At both ends of a drone's two landing skids we need a block that the dock's centring bars can push on, and that holds a charging contact. One shape should fit all four places.

Datum: the skid's axis, 18 mm above the deck. The skid is a 20 mm tube with a 17 mm bore. It has a 3.1 mm hole in its underside, 4 mm from its end. Foam pads of 36 mm diameter surround it further in and sink by up to 5 mm on landing.

One pair of bars pushes sideways, between 5 mm below and 7 mm above the axis. The other pushes on the end, from 11 to 23 mm above it. Each block takes 75 N, at most 125 N.

The contact is a leaf 10 mm wide and 38 mm long with a 3.2 mm hole. It rises 5.8 mm from its foot and should stand 2 to 3 mm proud, 17 mm above the axis. A 2.5 mm lead reaches it from inside the tube. Yearly number: 200.

Pocket, slanting lead hole and recess lie in different directions, so I print the block in PA12 powder.

It is 46 mm wide, so its sides stand 5 mm outside the pads and meet the sideways bars first. It reaches 28 mm above the axis, past the upper bars. Its sole is 13 mm below, 5 mm off the deck, which leaves the pads their full travel.

The tube enters an 8 mm deep pocket with 0.3 mm play for glue. A pin through a 3.2 mm hole from below sets the block upright.

The leaf lies in a 3 mm deep recess and stands 2.8 mm proud. If a bar presses further, it lands on the block and the leaf is spared. One 2.9 mm screw holds it. A 4 mm hole brings the lead up from the tube. Turned by 180 degrees, the same block serves the other end.

The part in FreeCAD (millimetres):

```python
"""Skid end. Both pairs of centring bars push on it. One shape serves at both ends of both skids."""

import FreeCAD as App
import Part
from FreeCAD import Vector

PILOT = {2.9: 2.3, 4.2: 3.3}  # for tapping screws
SKID_H = 18
SKID_D = 20
SKID_L = 408
SOLE = 13  # the block reaches so far under the skid's axis, which leaves the pads 5 mm to give
END_Y, END_T, END_W, END_TOP = 196, 20, 46, 46
SKID_PINS, SKID_PIN_HOLE = (-END_Y - 4, 0, END_Y + 4), 3.2  # places along the skid, from its middle; the outer pins set the end blocks upright, in the same epoxy as the tube
CONTACT_H = 35
LEAF_W = 10
LEAF_RECESS = 3
LEAF_SCREW = -14


def rod(d, start, end):
    """A cylinder from point to point."""
    way = Vector(*end) - Vector(*start)
    return Part.makeCylinder(d / 2, way.Length, Vector(*start), way)


LEAF_LEAD = (0, 6, 0), (LEAF_SCREW + 4, END_T - LEAF_RECESS + 1, CONTACT_H - SKID_H - 1)

half, level, floor = END_W / 2, CONTACT_H - SKID_H, END_T - LEAF_RECESS

end = Part.makeBox(END_W, END_T, END_TOP - SKID_H + SOLE, Vector(-half, 0, -SOLE))
# the corner edges along y: 3 mm at the top, 6 mm at the sole
along = [e for e in end.Edges if abs(e.CenterOfMass.y - END_T / 2) < 0.01]
end = end.makeFillet(3, [e for e in along if e.CenterOfMass.z > 0])
along = [e for e in end.Edges if abs(e.CenterOfMass.y - END_T / 2) < 0.01]
end = end.makeFillet(6, [e for e in along if e.CenterOfMass.z < 0])

end = end.cut(Part.makeBox(END_W - 4, LEAF_RECESS, LEAF_W + 0.6, Vector(-half + 2, floor, level - LEAF_W / 2 - 0.3)))
end = end.cut(rod(PILOT[2.9], (LEAF_SCREW, floor - 11, level), (LEAF_SCREW, floor, level)))
end = end.cut(rod(SKID_D + 0.3, (0, 0, 0), (0, SKID_L / 2 - END_Y, 0)))
end = end.cut(rod(SKID_D - 4, (0, 0, 0), (0, END_T - 8, 0)))
end = end.cut(rod(4, LEAF_LEAD[0], LEAF_LEAD[1]))  # charging lead
pin_y = SKID_PINS[-1] - END_Y
end = end.cut(rod(SKID_PIN_HOLE, (0, pin_y, -SOLE), (0, pin_y, 0)))

result = end.removeSplitter()
Part.show(result)
```
